An arm carries a heated wafer plate from a chamber lift. Datum: hub-seat centre; +z away from the plate, +x away from the lift; mm.

- Collar 19.7/16.9 bears at z0; plate boss 16.5 reaches z0.3.
- Locating shanks 3.48 at y±5.5; their 5.6 springs bear at z3, heads end at z11.
- Probe spring 3.1 bears at z2, on axis. Sheath 1.5: (0,0,5.6), (-20,2.3,10.3), (-108,2.3,10.3); 3.0 sleeve from x-98.5 to x-23.5.
- Earth tube 4, free lengthwise: (-3.8,0,2.3), (-24,0,2.3), (-96,-1.8,10), (-113,-1.8,10), (-121.5,-8.9,13.2).
- Mount seat z8 from x-103.5, between walls 26.2 apart, widening to 32.2 at x-116.5. M2.5 threads (-106.5,±7.5), (-112.5,±11), their screws on 4.8 conical spring washers; 2.01 pins (-108.2,±11.3), 1.5 proud.
- Bayonet cover: flange 17 from z15.8, body 12.6, ears 4.8 at radius 5.5, z12.2-13.6; push 1, turn 90°; 3.1 spring from z9.
- 12 N along +z at hub; 400 °C there, mount below 150 °C; NF3 plasma; 300 yearly.

Heat at the hub and NF3 plasma call for a material that stays stiff and resists both, so the arm is alumina. It conducts heat about as well as stainless steel; what spares the mount is the long, thin beam, which passes only some 0.02 W/mmK × 70 mm² × 250 K / 94 mm = 3.7 W. It is pressed isostatically, machined before firing, then ground on its seats and diamond-drilled at the root.

The beam is a 12 mm wide open channel with 2 mm walls; tube and sheath lie inside. At x-95 its modulus is about 56 mm³, so 12 N gives 12 × 95 / 56 = 20 MPa.

A 3.5 mm hole and slot locate the shanks, and a 2.04 mm pair takes the mount's pins, so neither pair binds. The 0.7 mm recess clears the boss by 0.4. In the root, a groove holds the tube against the mount with 0.4 mm of headroom, so the screws cannot clamp it. The root forks where the tube bends away. Each screw head has 3 mm of ceramic under it. The cover's ears enter through the screw pockets and turn into 0.5 mm deep seats, with no thread in the ceramic.

CAD program (CadQuery, mm):

```python
"""Arm. Origin: the middle of the hub's seat. stock: as fired, before seats and fitting holes are ground and the root is drilled."""

from math import atan2, cos, degrees, radians, sin, sqrt, tan
import cadquery as cq

PLATE_T = 4.5
BOSS_D = 16.5
BOSS_SCREW_R = 5.5
WELL_FLOOR = 2
DISC_T = 3.5
BOSS_PLAY = 0.4
COLLAR_H = 4
HUB_Z = PLATE_T + DISC_T + COLLAR_H
SHANK_D = 3.5
SLOT_TRAVEL = 0.3
SPRING_L = 6
SMALL_SEAT_D = 3.4
SCREW_CLEAR_D = 2.9
COUNTERBORE_D = 5.2
ROOT_DOWELS = [(-108.2, -11.3), (-108.2, 11.3)]
ROOT_SINK_D, DRILL_POINT = 4.3, 118  # the washer's rim bears on the ground ring round the drill's cone
ROOT_DOWEL_HOLE_D = 2.04
ROOT_DOWEL_DEPTH = 2.4
HUB_W, HUB_H, HUB_R, CERAMIC_CHAMFER = 20, 16, 3, 0.4
BEAM_W, BEAM_TOP, BEAM_BLEND_R = 12, 14.2, 3
ROOT_SEAT, ROOT_TOP, ROOT_STEP_X, ROOT_STEP_L = 8, 15.4, -90, 2
BEAM_UNDERSIDE = [(0, 0.6), (-52, 0.6), (-54, 2.7), (-82, 2.7), (-97, ROOT_SEAT)]
ROOT_NECK_X, ROOT_SHOULDER_X, ROOT_END_X = -95, -100.5, -116.5
FORK_X, FORK_MOUTH, ROOT_CORNER_R, ROOT_PLAY = -108, 16, 1.5, 0.3
ROOT_HOLES = [(x, side * y) for x, y in ((-106.5, 7.5), (-112.5, 11)) for side in (-1, 1)]
ROOT_FLOOR = 3  # ceramic under each screw head
CHANNEL_W, CHANNEL_R, CHANNEL_STEPS = 8, 2, [(-2.8, 9.8), (-11, 12.3)]  # end and roof of each step; open toward the disc
GUIDE_X, GUIDE_PLAY = -100, 0.2  # the root holds the tube on the block, free only to grow 0.5 along it
GUIDE_HEADROOM = 0.4  # over the tube: the groove's roof stays as fired, while the seat is ground
PROBE_SLOT_W, PROBE_SLOT_TOP = 2, 7.5
RIB_L, RIB_H, RIB_PLAY = 2, 1.1, 0.6
RECESS_H = 0.7  # the boss stays clear of the hub, so that the plate bears on the disc, hot or cold
HUB_BORE_D, HUB_FLOOR, HUB_POCKET_D, HUB_SPRING_SEAT = 13, 3, 6, 9
BAYONET_Z, BAYONET_H, BAYONET_W, BAYONET_SEAT, BAYONET_TURN = 11, 2.1, 5.4, 0.5, 90
CAP_D, CAP_T, CAP_PROUD, CAP_PLAY = 17, 1, 0.8, 0.4
CAP_EAR_D = 4.8
CAP_PUSH = 1
POST_X = -133
BLOCK_FRONT = 29.5
BLOCK_FRONT_W = 31.5
BLOCK_CORNER = (-1.5, 23)
WALL_T = 2.6
TIP_L = 6
PROBE_Y = 2.3
PROBE_Z = 22.3
PROBE_RUN = (-20, -108)
INSULATOR_D = 3
INSULATOR_L = 75
INSULATOR_X = -98.5
TUBE_D = 4
TUBE_Y = -1.8


def polar(r, angle):
    return r * cos(radians(angle)), r * sin(radians(angle))


def corners_at(body, *places):
    """The upright edges of a body at these places and at their mirror images."""
    return body.edges("|Z").filter(
        lambda e: any(abs(e.Center().x - x) + abs(abs(e.Center().y) - y) < 0.01 for x, y in places)
    )


def block_side(x, inset=0):
    """Half width of the block's tapered side at x, or of a line inset from it."""
    return BLOCK_FRONT_W / 2 + (BLOCK_FRONT - x) * tan(radians(BLOCK_TAPER)) - inset / cos(radians(BLOCK_TAPER))


BLOCK_TAPER = degrees(atan2(BLOCK_CORNER[1] - BLOCK_FRONT_W / 2, BLOCK_FRONT - BLOCK_CORNER[0]))
HUB_SCREWS = [(0, -BOSS_SCREW_R), (0, BOSS_SCREW_R)]
CAP_Z = HUB_H + CAP_PROUD - CAP_T
TUBE_Z = HUB_Z + ROOT_SEAT + TUBE_D / 2


def hole_and_slot(places, d, z, height):
    """Locates on two pins, and lets the aluminium between them grow."""
    return (
        cq.Workplane(origin=(0, 0, z))
        .pushPoints(places[:1])
        .circle(d / 2)
        .pushPoints(places[1:])
        .slot2D(SLOT_TRAVEL + d, d, 90)
        .extrude(height)
    )


stock = 0

shoulder, prong = [(x, block_side(x - POST_X, WALL_T + ROOT_PLAY)) for x in (ROOT_SHOULDER_X, ROOT_END_X)]
neck, mouth = (ROOT_NECK_X, BEAM_W / 2), (ROOT_END_X, FORK_MOUTH / 2)
fork = (FORK_X, CHANNEL_W / 2 - 0.5)

# The blend between beam and hub touches the hub's rounded corner
corner = HUB_W / 2 - HUB_R
blend_y = BEAM_W / 2 + BEAM_BLEND_R
blend_x = -corner - sqrt((HUB_R + BEAM_BLEND_R) ** 2 - (blend_y - corner) ** 2)
share = HUB_R / (HUB_R + BEAM_BLEND_R)
touch = (-corner + (blend_x + corner) * share, corner + (blend_y - corner) * share)

# Beam and forked root: plan, then side view
arm = (
    cq.Workplane()
    .moveTo(FORK_X, 0)
    .lineTo(*fork)
    .lineTo(*mouth)
    .lineTo(*prong)
    .lineTo(*shoulder)
    .lineTo(*neck)
    .lineTo(blend_x, BEAM_W / 2)
    .tangentArcPoint(touch, relative=False)
    .tangentArcPoint((-corner, HUB_W / 2), relative=False)
    .lineTo(0, HUB_W / 2)
    .lineTo(0, 0)
    .close()
    .extrude(HUB_H)
    .mirror("XZ", union=True)
)
arm = corners_at(arm, shoulder, prong, mouth).fillet(ROOT_CORNER_R)
arm = corners_at(arm, neck, fork).fillet(BEAM_BLEND_R)

heel_x = BEAM_UNDERSIDE[-1][0]
side_view = (
    cq.Workplane("XZ", origin=(0, HUB_W, 0))
    .polyline([
        (HUB_W, BEAM_UNDERSIDE[0][1]), *BEAM_UNDERSIDE[:-1], (heel_x, ROOT_SEAT - stock), (ROOT_END_X, ROOT_SEAT - stock),
        (ROOT_END_X, ROOT_TOP), (ROOT_STEP_X, ROOT_TOP), (ROOT_STEP_X + ROOT_STEP_L, BEAM_TOP), (HUB_W, BEAM_TOP),
    ])
    .close()
    .extrude(2 * HUB_W)
)
arm = arm.intersect(side_view)
arm = (
    arm.edges()
    .filter(lambda e: BEAM_TOP - 0.01 < e.Center().z < ROOT_TOP + 0.01 and abs(e.Length() - BEAM_W) > 0.01)
    .chamfer(CERAMIC_CHAMFER)
)

hub = (
    cq.Workplane(origin=(0, 0, -stock))
    .rect(HUB_W, HUB_W)
    .extrude(HUB_H + stock)
    .edges("|Z")
    .fillet(HUB_R)
    .faces(">Z")
    .chamfer(CERAMIC_CHAMFER)
)
arm = arm.union(hub)
arm = arm.cut(cq.Workplane().cylinder(2 * RECESS_H, (BOSS_D + BOSS_PLAY) / 2))

# Channel for tube and probe; in the root each has a groove of its own
for end, roof in CHANNEL_STEPS:
    arm = arm.cut(
        cq.Workplane(origin=((end + GUIDE_X) / 2, 0, 0))
        .box(end - GUIDE_X, CHANNEL_W, 2 * roof)
        .edges("|Z")
        .fillet(CHANNEL_R)
    )
for y, z, width in ((TUBE_Y, TUBE_Z + GUIDE_HEADROOM - GUIDE_PLAY / 2, TUBE_D + GUIDE_PLAY), (PROBE_Y, PROBE_Z, PROBE_SLOT_W)):
    arm = arm.cut(
        cq.Workplane("YZ", origin=(ROOT_END_X, y, 0))
        .slot2D(2 * (z - HUB_Z) + width, width, 90)
        .extrude(GUIDE_X + CHANNEL_R - ROOT_END_X)
    )

# A rib under the roof keeps the insulating tube in its place
arm = arm.union(
    cq.Workplane(origin=(INSULATOR_X + INSULATOR_L + RIB_PLAY, CHANNEL_W / 2 - INSULATOR_D, CHANNEL_STEPS[-1][1] - RIB_H))
    .box(RIB_L, INSULATOR_D, RIB_H, centered=False)
)

# Seat of the tip's spring, slotted for the sheath
arm = arm.cut(cq.Workplane().circle(SMALL_SEAT_D / 2).extrude(WELL_FLOOR + TIP_L + SPRING_L - HUB_Z))
probe_angle = degrees(atan2(PROBE_Y, PROBE_RUN[0]))
arm = arm.cut(
    cq.Workplane()
    .pushPoints([polar(BOSS_SCREW_R / 2, probe_angle)])
    .slot2D(BOSS_SCREW_R + PROBE_SLOT_W, PROBE_SLOT_W, probe_angle)
    .extrude(PROBE_SLOT_TOP)
)

# Room for the cap and its spring, and two screw pockets that also let its ears in
arm = (
    arm.copyWorkplane(cq.Workplane(origin=(0, 0, HUB_H)))
    .pushPoints([(0, 0)])
    .cboreHole(HUB_BORE_D, CAP_D + CAP_PLAY, HUB_H - CAP_Z + CAP_PUSH, HUB_H - BAYONET_Z)
    .pushPoints([(0, 0)])
    .hole(SMALL_SEAT_D, HUB_H - HUB_SPRING_SEAT)
    .pushPoints(HUB_SCREWS)
    .hole(HUB_POCKET_D, HUB_H - HUB_FLOOR)
)
arm = arm.cut(hole_and_slot(HUB_SCREWS, SHANK_D - 2 * stock, -HUB_FLOOR, 2 * HUB_FLOOR))

# Bayonet: the spring presses the cap's ears into the two seats
inner, outer = BOSS_SCREW_R - BAYONET_W / 2, BOSS_SCREW_R + BAYONET_W / 2
for start in (90, 270):
    middle, stop = start + BAYONET_TURN / 2, start + BAYONET_TURN
    arm = arm.cut(
        cq.Workplane(origin=(0, 0, BAYONET_Z))
        .moveTo(*polar(outer, start))
        .threePointArc(polar(outer, middle), polar(outer, stop))
        .tangentArcPoint(polar(inner, stop), relative=False)
        .threePointArc(polar(inner, middle), polar(inner, start))
        .tangentArcPoint(polar(outer, start), relative=False)
        .close()
        .extrude(BAYONET_H)
    )
arm = arm.cut(
    cq.Workplane(origin=(0, 0, BAYONET_Z))
    .pushPoints([(-BOSS_SCREW_R, 0), (BOSS_SCREW_R, 0)])
    .circle((CAP_EAR_D + CAP_PLAY) / 2)
    .extrude(BAYONET_H + BAYONET_SEAT)
)

if not stock:
    arm = (
        arm.copyWorkplane(cq.Workplane(origin=(0, 0, ROOT_TOP)))
        .pushPoints(ROOT_HOLES)
        .hole(COUNTERBORE_D, ROOT_TOP - ROOT_SEAT - ROOT_FLOOR)
    )
    arm = (
        arm.copyWorkplane(cq.Workplane(origin=(0, 0, ROOT_SEAT + ROOT_FLOOR)))
        .pushPoints(ROOT_HOLES)
        .cskHole(SCREW_CLEAR_D, ROOT_SINK_D, DRILL_POINT)
    )
    arm = arm.cut(hole_and_slot(ROOT_DOWELS, ROOT_DOWEL_HOLE_D, ROOT_SEAT, ROOT_DOWEL_DEPTH))

result = arm
```
